A ring of 120 small LEDs must look like one soft band, and this cover does that while closing the lamp's front. The datum is the rim of the lamp's shell, where the cover sits: 260 mm outside diameter, 203 mm inside, with a flat 96 mm below the centre, the top of the shell's bridge, which runs into the round at corners of 10 mm radius. The LED boards' face is 3.5 mm below the rim. On each wall the shell has eight hooks, 4 mm wide, two a quarter, 50 mm anticlockwise and 40 mm clockwise of the quarter's axis as seen from the front; one axis runs through the flat's middle. They rise 3.6 mm and point towards the wall's outside. Their 45° undersides start 0.95 mm above the rim and 2.4 mm in from that outside, and end at 1.85 mm, 1.5 mm in. The cover must snap on without tools, sit without rattling and stand handling at about 35 °C. Quantity: 200,000 a year.

Opal polycarbonate scatters the light and is tough enough for snaps, so I mould the cover in it. One wall thickness throughout, 1.5 mm, keeps the brightness even.

It stands 8.5 mm high, which puts its inner face 10.5 mm above the boards. The LEDs average 6 mm apart along the band, so their cones overlap before they reach the cover. The front edges are rounded to 4 mm.

Inside each skirt are eight lugs, 9 mm wide and 0.5 mm proud, with a sloped lead-in. Each has a sill 1.4 mm above the rim. The hook's ramp would meet that edge at 1.35 mm, so the last 0.05 mm pulls the cover down tight. Above each sill is a pocket 4.8 mm wide and 1.6 mm high for the hook's tip. The pockets go right through the outer skirt but stay blind in the inner one, so a single mould finger can form each pair.

The part in FreeCAD (millimetres):

```python
"""Diffuser."""

import math

import FreeCAD as App
import Part
from FreeCAD import Vector

DRAFT = 1
RIB_DRAFT = 0.5
PLAY = 0.2  # a side, between mouldings
RING_R = 130
WINDOW_R = 101.5
BRIDGE, BRIDGE_CORNER = 96, 10  # the bridge's top, below the ring's middle
OPAL_H, OPAL_WALL, OPAL_R = 8.5, 1.5, 4  # the diffuser's front
CATCH_X = -50, 40  # two catches a wall in each quarter of the ring, either side of its axis
LUG = 0.5
LUG_W = 9
LUG_LEAD = 0.8
SILL_Z, POCKET_H, POCKET_FLOOR = 1.4, 1.6, 1.2  # each lug has a pocket for its hook
HOOK_W = 4


def window(inset, z):
    """The ring's opening, with the flat of the bridge."""
    radius, flat, corner = WINDOW_R + inset, BRIDGE + inset, BRIDGE_CORNER + inset
    # the middle of the right corner's arc
    cy = corner - flat
    cx = math.sqrt((radius - corner) ** 2 - cy**2)
    end = math.atan2(cy, cx)
    mid = (end - math.pi / 2) / 2
    mx, my = cx + corner * math.cos(mid), cy + corner * math.sin(mid)
    ex, ey = radius * math.cos(end), radius * math.sin(end)
    left, right = Vector(-cx, -flat, z), Vector(cx, -flat, z)
    left_end, right_end = Vector(-ex, ey, z), Vector(ex, ey, z)
    return Part.Wire([
        Part.LineSegment(left, right).toShape(),
        Part.Arc(right, Vector(mx, my, z), right_end).toShape(),
        Part.Arc(right_end, Vector(0, radius, z), left_end).toShape(),
        Part.Arc(left_end, Vector(-mx, my, z), left).toShape(),
    ])


def round_rim(section, inner):
    """A ring on the outer or the inner wall, from points (depth from the wall's outside, z)."""
    points = [Vector(WINDOW_R + depth if inner else RING_R - depth, 0, z) for depth, z in section]
    face = Part.Face(Part.makePolygon(points + points[:1]))
    return face.revolve(Vector(0, 0, 0), Vector(0, 0, 1), 360)


def catch_bars(width, start, end):
    """A bar across the ring's band through each pair of catches; those of the first quarter run along +y."""
    height = abs(end - start)
    narrowing = height * math.tan(math.radians(RIB_DRAFT))
    x, y = width / 2, 25
    # a wedge narrows along its y, which is then turned to run from start to end
    bar = Part.makeWedge(-x, 0, -y, -y + narrowing, -x + narrowing, x, height, y, y - narrowing, x - narrowing)
    bar.rotate(Vector(0, 0, 0), Vector(1, 0, 0), 90 if end > start else -90)
    bar.translate(Vector(0, 0, start))
    bars = []
    for k in range(4):
        for x in CATCH_X:
            bars.append(bar.translated(Vector(x, RING_R - 20, 0)).rotated(Vector(0, 0, 0), Vector(0, 0, 1), 90 * k))
    return Part.makeCompound(bars)


def lugs(inner):
    root, tip, top = OPAL_WALL - 0.2, OPAL_WALL + LUG, OPAL_H - OPAL_WALL
    rim = round_rim([(root, 0), (tip - LUG_LEAD / 2, 0), (tip, LUG_LEAD), (tip, SILL_Z), (tip + 0.1, top - 0.3), (root, top - 2)], inner)
    return rim.common(catch_bars(LUG_W, top, -1))


def pockets():
    """One finger of the mould forms both pockets of a pair: blind in the inner skirt, and right through the outer"""
    fingers = catch_bars(HOOK_W + 4 * PLAY, SILL_Z, SILL_Z + POCKET_H)
    return fingers.cut(Part.makeCylinder(WINDOW_R + POCKET_FLOOR, OPAL_H))


def opal_form(inset):
    height = OPAL_H - inset
    narrowing = height * math.tan(math.radians(DRAFT))
    disc = Part.makeCone(RING_R - inset, RING_R - inset - narrowing, height)
    opening = Part.makeLoft([window(inset, 0), window(inset + narrowing, height)], True, True)
    form = disc.cut(opening)
    front = max(form.Faces, key=lambda face: face.CenterOfMass.z)
    return form.makeFillet(OPAL_R - inset, front.Edges)


diffuser = (
    opal_form(0)
    .cut(opal_form(OPAL_WALL))
    .fuse([lugs(False), lugs(True)])
    .cut(pockets())
    .removeSplitter()
)

result = diffuser
Part.show(result)
```
